Design the catch that keeps a parked tonearm on its rest while the record player is moved. The user opens it with one finger, at about 3 N, and it should click shut.

It turns on a shoulder screw, 3.5 mm across and 4 mm long under a 5.5 mm head, which runs front to rear. From the screw's axis, the arm's 9 mm tube lies 4.5 mm toward the record and 7.2 mm up. The arm leaves toward the record, so the open catch must have swung about 77 degrees that way and down, clear of the tube. The deck's casting is 9.8 mm below the screw's axis.

It must not mark the tube's anodised surface. Room temperature, a few operations a day. Quantity: 6,000 a year.

The catch has to spring a little at every use and slide on both screw and tube, so it is moulded in acetal, which does both without grease. It is a flat shape 3.8 mm thick, with 0.2 mm of play on the 4 mm shoulder and a 3.7 mm hole.

A hook reaches round the record side of the tube and over its top. Its inside is cut along the path that the tube takes relative to the screw, 9.7 mm wide, so it swings off without rubbing. The hook is about 2.15 mm thick.

The click comes from a round nose, 2 mm across, near the hook's end. It stands 0.8 mm into the tube's path, so the hook must spring open by that much to pass, and then the nose bears on top of the tube. The 3 N is to be tested on first mouldings. A 2.4 mm thick tab stands up from the hook for the finger.

The model, in OpenSCAD:

```openscad
// Clasp.

$fn = 96;

CLASP_PIN = [4.5, 33.3];
CLASP_T = 3.8;
CLASP_SHOULDER = [3.5, 4];
CLASP_NOSE = 2;
NOSE_ANGLE = 82;
TUBE_D = 9;
TUBE_Z = 40.5;

tube = [-CLASP_PIN[0], TUBE_Z - CLASP_PIN[1]];
jaw_r = TUBE_D / 2 + 2.5;

function polar(r, angle, centre = [0, 0]) =
    centre + r * [cos(angle), sin(angle)];

// Points along an arc, without its last one.
function arc(r, start, end, centre = [0, 0], steps = $fn / 2) =
    [for (i = [0 : steps - 1]) polar(r, start + (end - start) * i / steps, centre)];

// Two circles, the second on +x, joined by their tangents.
module link(d1, d2, length) {
    hull() {
        circle(d = d1);
        translate([length, 0]) circle(d = d2);
    }
}

// A round-ended slot along an arc about the origin.
module arc_slot(r, start, end, width) {
    inner = r - width / 2;
    outer = r + width / 2;
    polygon(concat(
        arc(outer, start, end),
        arc(width / 2, end, end + 180, polar(r, end)),
        arc(inner, end, start),
        arc(width / 2, start + 180, start + 360, polar(r, start))
    ));
}

module jaw() {
    translate(tube)
        intersection() {
            circle(r = jaw_r);
            translate([-jaw_r, -jaw_r]) square([jaw_r + 1.5, 2 * jaw_r]);
        }
}

module arm() {
    rotate(165) link(6.6, 4, 4);
}

module lever() {
    hull()
        for (y = [5.5, 12])
            translate(tube + [-1.5, y]) circle(d = 2.4);
}

module tube_path() {
    arc_slot(norm(tube), 40, atan2(tube[1], tube[0]), TUBE_D + 0.7);
}

module nose() {
    translate(polar((TUBE_D + CLASP_NOSE) / 2, NOSE_ANGLE, tube))
        circle(d = CLASP_NOSE);
}

module pin_hole() {
    circle(r = CLASP_SHOULDER[0] / 2 + 0.1);
}

linear_extrude(CLASP_T)
    difference() {
        union() {
            difference() {
                union() {
                    jaw();
                    arm();
                    lever();
                }
                tube_path();
            }
            nose();
        }
        pin_hole();
    }
```
